The upper hinge of a 16 kg refrigerator door needs a plain bearing in the door's top edge. Heights here are from that edge.

The door has a 19 mm hole through 3.6 mm of steel. Below it, the space is 19 mm wide down to 6 mm, then 15 mm wide down to 24 mm. A fixed steel pin, 8 mm across, hangs from a hinge plate whose underside is 4 mm above the door. Just under the plate, the pin has a hexagon collar 3 mm high and 13 mm across flats.

The door may lift by 3 mm and no more, and the bearing must not work its way out. Door weight and a pull on the handle press it sideways with about 60 N. Nobody will grease it, and it gets wiped with detergent or ethanol. Both top corners carry one, since the door can be rehung: 2,000 a year.

An ungreased pin under 60 N suits acetal, which slides well on steel. At 2,000 a year a small injection mould is reasonable.

- **Body.** It is 19.08 mm across, so it presses into the 19 mm hole with 0.08 mm of interference. It is 5 mm long. Even if it worked loose and rose 3 mm to the hinge plate, 2 mm would still be in the door.
- **Flange, 1 mm thick.** It rests on the door and leaves 3 mm below the hinge plate, which is the lift allowed.
- **Recess, 16 mm wide and 4 mm deep.** The collar measures 15 mm over its corners. When the door lifts, it enters the recess by 3 mm and doesn't touch the floor.
- **Bore, 8.2 mm wide and 8 mm long.** The pressure is 60 / (8 x 8) = 0.9 MPa.

Walls are mostly 1.5 to 2 mm, so that they cool evenly. The recess and the lower sleeve taper for release.

CAD program (build123d, mm):

```python
"""Top bush. Its flange limits the door's lift, and the hinge plate above keeps it from coming out."""

from build123d import *

PIN_D = 8
BUSH_D, TIGHT = 19, 0.08  # top bush


def turned(profile):
    """Points (radius, z) revolved about z."""
    with BuildPart() as p:
        with BuildSketch(Plane.XZ):
            Polygon(*profile, align=None)
        revolve(axis=Axis.Z)
    return p.part


r, bore = (BUSH_D + TIGHT) / 2, PIN_D / 2 + 0.1

result = turned([(r + 2, 1), (8, 1), (7.9, -3), (bore, -3), (bore, -11), (6, -11), (6.2, -5), (r, -5), (r, 0), (r + 2, 0)])
```
